A small servo motor (60 mm square flange, 50 mm spigot, four 4.5 mm holes on a 70 mm circle, flange 6 mm thick) drives a toothed belt inside a robot's elbow and must be movable by 2 mm either way to fit and tighten it. It mounts on four posts with M5 threads, 32 mm apart along the belt's pull and 78 mm across it, centred on the motor's shaft, in a housing whose opening is 108 mm wide at that height. At 1.27 N m on a 38.2 mm pitch circle the belt pulls with 66 N besides its tension, and 200 a year are needed.

The posts do not match the motor's own holes, and the motor must slide, so a flat plate goes between them. Everything in it is an outline or a hole: laser-cut from 4 mm S235, tapped and zinc-plated.

At 66 × 94 mm it covers the motor's flange and reaches past the posts, with 14 mm to spare in the opening's width. Four slots, 5.5 mm wide with 4 mm between their end centres, run along the belt's pull and give the 2 mm either way. The fitter pulls the motor back and tightens four M5 screws on washers.

The centre hole is 50.4 mm, so the spigot drops in freely. The belt needs no closer centring, since the slots set its tension anyway.

The motor is screwed on first, with M4 threads through the plate. They have 4 mm of engagement, one screw diameter, which is ample in steel for this pull and saves nuts on the pulley's side.

CAD program (FreeCAD, mm):

```python
"""Motor plate 4."""

import math
import FreeCAD as App
import Part
from FreeCAD import Vector

CLEAR = {3: 3.4, 4: 4.5, 5: 5.5, 6: 6.6, 8: 9, 10: 11, 12: 13.5}


def polar(r, angle, centre=(0, 0)):
    return centre[0] + r * math.cos(math.radians(angle)), centre[1] + r * math.sin(math.radians(angle))


def circle_of(pcd, count, start=0):
    return [polar(pcd / 2, start + 360 * k / count) for k in range(count)]


def corners_of(width, height, centre=(0, 0)):
    return [(centre[0] + i * width / 2, centre[1] + j * height / 2) for i, j in ((1, 1), (-1, 1), (-1, -1), (1, -1))]


def slot(x, y, travel, d, depth):
    """A slot along x, travel between the centres of its ends."""
    a, r = travel / 2, d / 2
    edges = [
        Part.LineSegment(Vector(x - a, y - r, 0), Vector(x + a, y - r, 0)).toShape(),
        Part.Arc(Vector(x + a, y - r, 0), Vector(x + a + r, y, 0), Vector(x + a, y + r, 0)).toShape(),
        Part.LineSegment(Vector(x + a, y + r, 0), Vector(x - a, y + r, 0)).toShape(),
        Part.Arc(Vector(x - a, y + r, 0), Vector(x - a - r, y, 0), Vector(x - a, y - r, 0)).toShape(),
    ]
    return Part.Face(Part.Wire(edges)).extrude(Vector(0, 0, depth))


# AC servo motor
spigot, pcd, screw = 50, 70, 4

MOTOR_PLATE, SLOT_TRAVEL = 4, 4
PLATE_4_BOLTS = corners_of(32, 78)
PLATE_4_SIZE = (66, 94)

width, height = PLATE_4_SIZE
mount = Part.makeBox(width, height, MOTOR_PLATE, Vector(-width / 2, -height / 2, 0))
mount = mount.makeFillet(5, [e for e in mount.Edges if e.BoundBox.ZLength > MOTOR_PLATE / 2])

cuts = [Part.makeCylinder(spigot / 2 + 0.2, MOTOR_PLATE)]
cuts += [slot(x, y, SLOT_TRAVEL, CLEAR[5], MOTOR_PLATE) for x, y in PLATE_4_BOLTS]

# Tapped through for the motor's screws, drawn at the thread's size
cuts += [Part.makeCylinder(screw / 2, MOTOR_PLATE, Vector(x, y, 0)) for x, y in circle_of(pcd, 4, 45)]

result = mount.cut(cuts)
Part.show(result)
```
